This terminal takes a control wire and carries the fixed half of the normally closed contact in an overload relay, well below the wire.

Datum: the screw's axis, at the level of the part's seat.

- Screw M3.5 × 0.6 with a clamping washer, for 0.75 to 2.5 mm²; 3 A, 230 V.
- Seat in the housing: slot 1 mm high, from 3.7 mm left to 4.65 mm right, pushed into from the back, blind 3.4 mm in front. A rib overhangs the rightmost 0.4 mm. A passage 4.8 mm wide and 1.15 mm deep runs in below.
- Wire pull must not shift or lift the part.
- Contact tip: 2.5 mm diameter, facing right, to be joined to this part. Its seat lies 1.65 mm left, 8.3 mm behind and 23 mm below the datum, and may yield 0.05 mm under 0.2 N.
- The housing's block under the seat reaches 5.4 mm back. The test pin slides 10.6 mm behind the datum, beside the seat, and a pin of the rocker passes 10.8 mm behind, beside the contact tip.
- Behind the block, the reset button's finger slides up and down, 3 mm to the right of the datum at the seat's level, but only 1.15 mm to the right from 2 mm below it.
- A barrier stands 4.3 mm to the left.
- Yearly number: 100,000.

The wire is clamped at the top and the contact sits 23 mm lower, behind the housing's block. One strip of 1 mm brass, stamped and bent once, does both jobs without a joint.

The leg is 4 mm wide and hangs 6.3 to 10.3 mm behind the screw, between block and moving pins. Under 0.2 N it yields 0.2 × 23³ / (3 × 110,000 × 0.33) = 0.02 mm, so the contact stays where it is set. The 2.5 mm tip has 0.75 mm of brass on either side and below for welding.

The bend has an inner radius of 1 mm, one thickness. The neck between plate and leg is 2.5 mm wide and lies only on the right half, 0.65 mm clear of the bend, so that the bend forms freely.

A drawn collar lengthens the thread from 1 to 2 mm, or 3.3 turns. The plate's right edge runs under the rib against lifting, and a 0.2 mm barb on each edge keeps it from backing out.

CAD program (OpenSCAD, mm):

```openscad
// NC terminal, in the relay's coordinates: x to the right, y to the back, z up.
// The brief's datum lies at (AUX_X, AUX_Y, AUX_Z).

$fn = 96;
eps = 0.01;

AUX_PITCH = 10.3;
AUX_X = AUX_PITCH / 2;
AUX_Y = 4.9;
AUX_Z = 88;
AUX_T = 1;
AUX_THREAD = 3.5;
TERMINAL_HALF = 3.7;
TERMINAL_Y = [1.5, 9.8];
TAIL_HALF = 2.5;
BARB = 0.2;
TERMINAL_X = [-TERMINAL_HALF, 4.65];  // the right edge runs in a groove of the rib, so that a wire cannot lift the terminal
LANE = [11.2, 15.2];
LEG_X = 2.5;
CONTACT_Z = 65;

function arc(centre, r, from, to, steps = $fn / 4) =
    [for (i = [0 : steps]) let (a = from + (to - from) * i / steps)
        centre + r * [cos(a), sin(a)]];

// A barb on each edge bites into the housing.
module terminal_outline() {
    left = TERMINAL_X[0];
    right = TERMINAL_X[1];
    front = TERMINAL_Y[0];
    rear = TERMINAL_Y[1];
    polygon([
        [right, front], [right, 7.2], [right + BARB, 8.2], [TERMINAL_HALF, 8.2], [TERMINAL_HALF, rear],
        [-TERMINAL_HALF, rear], [-TERMINAL_HALF, 8.2], [left - BARB, 8.2], [left, 7.2], [left, front]
    ]);
}

// The tapped plate under an auxiliary screw, with its drawn collar.
module terminal_plate() {
    difference() {
        union() {
            translate([0, 0, AUX_Z])
                linear_extrude(AUX_T)
                    terminal_outline();
            translate([0, AUX_Y, AUX_Z - 1])
                cylinder(d = AUX_THREAD + AUX_T, h = 1 + AUX_T / 2);
        }
        translate([0, AUX_Y, AUX_Z - 1 - eps])
            cylinder(d = AUX_THREAD, h = 1 + AUX_T + 2 * eps);
    }
}

// The section of the bent strip, with its inner radius.
module leg_section(thickness, radius) {
    end = AUX_X + TAIL_HALF;
    foot = CONTACT_Z - 2;
    bend = [LEG_X + thickness + radius, AUX_Z - radius];
    polygon(concat(
        [[end, AUX_Z], [end, AUX_Z + thickness]],
        arc(bend, radius + thickness, 90, 180),
        [[LEG_X, foot], [LEG_X + thickness, foot]],
        arc(bend, radius, 180, 90)
    ));
}

module terminal() {
    translate([AUX_X, 0, 0])
        terminal_plate();
    translate([AUX_X, TERMINAL_Y[1] - eps, AUX_Z])
        cube([TAIL_HALF, LANE[0] - TERMINAL_Y[1] + 2 * eps, AUX_T]);
    translate([0, LANE[1], 0])
        rotate([90, 0, 0])
            linear_extrude(LANE[1] - LANE[0])
                leg_section(AUX_T, AUX_T);
}

terminal();
```
